- Hollow outer shaft in a robot's elbow. It takes the roll drive from a spur wheel to a reducer, and two more shafts run through it.
- Datum: its rear end.
- Spur wheel: bore 64.98 mm, put on warm, from 0 to 32 mm, keyed 8 × 7 mm. The wheel's nose is thin over the key.
- Ball bearing 65 × 90 × 13 mm: from 32 to 45 mm; it locates the shaft endways.
- Reducer's input gear: bore 65 mm, from 214 to 244 mm, keyed 8 × 7 mm; it slides on at assembly.
- Through the middle: a 40 mm tube turning at its own speed. Its rear bearing, 47 × 9 mm, sits in this shaft's end and must be free to slide.
- Peak torque 67 N m, about 1,000 rpm, in grease.
- 800 per year.

The 40 mm tube inside and the 65 mm bores outside leave little choice of wall. I bore the shaft 44 mm, which gives the tube 2 mm all round, and open the rear 11 mm to 47.04 mm so that the inner bearing can slide as the long shafts warm up. A bore of 47.02 mm would be too tight: the wheel grips its seat with 0.031 mm of interference, about 21 MPa, and closes this bore by 2 × 21 × 65² / (210,000 × (65² − 47²)) × 47 = 0.02 mm, which would be all the play there is. At 47.04 mm the bearing keeps 0.02 mm with the wheel on.

Between the seats the outside grows to 70 mm. That step is the shoulder for the ball bearing at 45 mm and the stop for the input gear at 214 mm. Wheel and bearing share one ground seat of 65.011 mm, while the front seat is 0.06 mm under size so that the gear slides on.

The rear keyseat is 5 mm deep instead of the usual 4. It spares the wheel's thin nose and still leaves 4 mm of shaft over the inner bearing's bore. At 67 N m the key carries only 67 / 0.0325 = 2.1 kN.

It is turned from tempered 42CrMo4 hollow bar, which saves most of the boring and needs no later hardening.

CAD program (CadQuery, mm):

```python
"""J4 shaft, along z. Its rear end, the brief's datum, lies at z = 186."""

import cadquery as cq

LEAD_IN = 0.5
PLAY = 0.06
SLIP = 0.02
WHEEL_GRIP = 0.02  # the J4 wheel's interference closes the bore beneath it by this much
K5 = 0.011
BALL = {"6913": (65, 90, 13)}
KEY_WIDTH, KEY_LENGTH = 8, 20
WIDE_KEY_DEPTH = 4
SUNK_KEY_DEPTH = 5  # lies deeper in the shaft, which leaves the J4 wheel's nose a wall over its keyway
GEAR_FLOOR = 210
J4_BEARING = GEAR_FLOOR + 8
J4_SHOULDER = J4_BEARING + BALL["6913"][2]
START, COLLAR_END, END = 186, 400, 430
BORE_STEP = 197
KEYS = [(SUNK_KEY_DEPTH, 65, 199), (WIDE_KEY_DEPTH, 65, 415)]  # keyseat depth, shaft diameter, level

rear = (65 + K5) / 2
collar = 70 / 2
front = (65 - PLAY) / 2
rear_bore = (47 + SLIP + WHEEL_GRIP) / 2
bore = 44 / 2


def keyseat(depth, d, level):
    return (
        cq.Workplane("YZ", origin=(d / 2 - depth, 0, level))
        .rect(KEY_WIDTH, KEY_LENGTH)
        .extrude(d / 2 + depth)
        .edges("|X")
        .fillet(KEY_WIDTH / 2 - 0.01)
    )


# The profile of turned steps, with a lead-in on each edge that stands out.
outside = [
    (rear - LEAD_IN, START),
    (rear, START + LEAD_IN),
    (rear, J4_SHOULDER),
    (collar - LEAD_IN, J4_SHOULDER),
    (collar, J4_SHOULDER + LEAD_IN),
    (collar, COLLAR_END - LEAD_IN),
    (collar - LEAD_IN, COLLAR_END),
    (front, COLLAR_END),
    (front, END - LEAD_IN),
    (front - LEAD_IN, END),
]
inside = [
    (rear_bore + LEAD_IN, START),
    (rear_bore, START + LEAD_IN),
    (rear_bore, BORE_STEP),
    (bore + LEAD_IN, BORE_STEP),
    (bore, BORE_STEP + LEAD_IN),
    (bore, END - LEAD_IN),
    (bore + LEAD_IN, END),
]

shaft = (
    cq.Workplane("XZ")
    .polyline(outside + inside[::-1])
    .close()
    .revolve(360, (0, 0, 0), (0, 1, 0))
)
for key in KEYS:
    shaft = shaft.cut(keyseat(*key))

result = shaft
```
